- This side guard screens one flank of a robot's drilling tool, and covers from above the gap between itself and the drill head.
- Datum: the tool flange's centre, with distances along, above and beside its axis.
- Mount: the side edge of a 12 mm plate, 150 to 162 mm along and 70 mm beside the axis, with two M6 threads at 156 mm along, 72 and 106 mm above. The plate's top is at 122 mm.
- Drill head: starts 162 mm along; its side is 45 mm beside the axis.
- To be screened: from 70 to 210 mm along, at the height of the plate's top.
- Load: a knock of 100 N on either end. It moves with the arm, so it should be light.
- 12 a year.

One bent plate does both jobs. The upright part lies against the mounting plate's edge and runs from 64 to 218 mm along the tool at its top. Its upper edge is folded 90° inward, and the lip ends 1 mm short of the drill head's side, so it covers the gap without touching.

The fold starts at 123 mm and has a 9 mm inside radius, one and a half times the thickness, which suits 5052-H32. The lip thus passes 10 mm above the mounting plate.

Thickness is 6 mm. A 100 N knock at the rear end acts 86 mm from the mount: 8,600 N mm on a section of 65 × 6² / 6 = 390 mm³ is 22 MPa. Aluminium keeps the mass down on the moving arm.

Two 6.6 mm holes, 34 mm apart, stop it from turning. It is laser-cut, bent once and painted.

The part in build123d (millimetres):

```python
"""Tool ear. x runs along the tool's axis from the flange, and y is the height above it; z points outward from the mounting plate's side edge, 70 mm beside the axis."""

from types import SimpleNamespace as Sizes
from build123d import *

PX = Vector(1, 0, 0)
PY = Vector(0, 1, 0)
HERE = Location()


def aim(origin, out, across=None):
    """A place whose z points along out, and whose x points across."""
    return Plane(origin, x_dir=across or (PY if abs(Vector(out).X) > 0.9 else PX), z_dir=out).location


def spots(place, points):
    return [place * Pos(*point) for point in points]


CLEARANCE = {3: 3.4, 4: 4.5, 5: 5.5, 6: 6.6, 8: 9, 10: 11, 12: 13.5, 16: 17.5, 20: 22, 24: 26}  # ISO 273 medium
TOOL_PLATE = Sizes(x=150, thick=12, outline=[(-70, -100), (-50, -118), (50, -118), (70, -100), (70, 122), (-70, 122)])
TOOL_EAR = Sizes(base=[(66, 58), (180, 58), (218, 123), (64, 123)], wing=[(64, 0), (218, 0), (214, 15), (68, 15)], angle=-90, radius=9, thick=6, way=-1)
SIDE_PLATE_SCREW = (6, 16)
SIDE_PLATE_POINTS = [(TOOL_PLATE.x + TOOL_PLATE.thick / 2, z) for z in (72, 106)]
INTO_FACE = (Align.CENTER, Align.CENTER, Align.MAX)


def area_of(points):
    return sum(a[0] * b[1] - b[0] * a[1] for a, b in zip(points, points[1:] + points[:1])) / 2


def outline(points, place=HERE, radius=0):
    with BuildSketch(Plane(place)) as sketch:
        Polygon(*(points if area_of(points) > 0 else points[::-1]), align=None)
        if radius:
            fillet(sketch.vertices(), radius)
    return sketch.sketch


def view(axis, level):
    """A sketch plane square to an axis. Its points are (y, z), (x, z) or (x, y)."""
    return {"x": aim((level, 0, 0), PX), "y": aim((0, level, 0), -PY), "z": Pos(0, 0, level)}[axis]


def holes(places, diameter, depth):
    with Locations(*places):
        Cylinder(diameter / 2, depth, align=INTO_FACE, mode=Mode.SUBTRACT)


def plate(points, thick, radius=0):
    extrude(outline(points, HERE, radius), thick)


def fold_axis(sheet):
    return Pos(0, sheet.base[-1][1], -sheet.radius)


def wing_of(sheet):
    return fold_axis(sheet) * Rot(sheet.angle, 0, 0) * Pos(0, 0, sheet.radius)


def folded(sheet):
    """A plate whose wing is bent down along its last edge."""
    plate(sheet.base, sheet.thick)
    (right, level), (left, _) = sheet.base[-2:]
    revolve(outline([(left, 0), (right, 0), (right, sheet.thick), (left, sheet.thick)], view("y", level)), Axis(fold_axis(sheet).position, -PX), -sheet.angle)
    extrude(outline(sheet.wing, wing_of(sheet)), sheet.thick)


with BuildPart() as part:
    folded(TOOL_EAR)
    holes(spots(Pos(0, 0, TOOL_EAR.thick), SIDE_PLATE_POINTS), CLEARANCE[SIDE_PLATE_SCREW[0]], TOOL_EAR.thick)

result = part.part
```
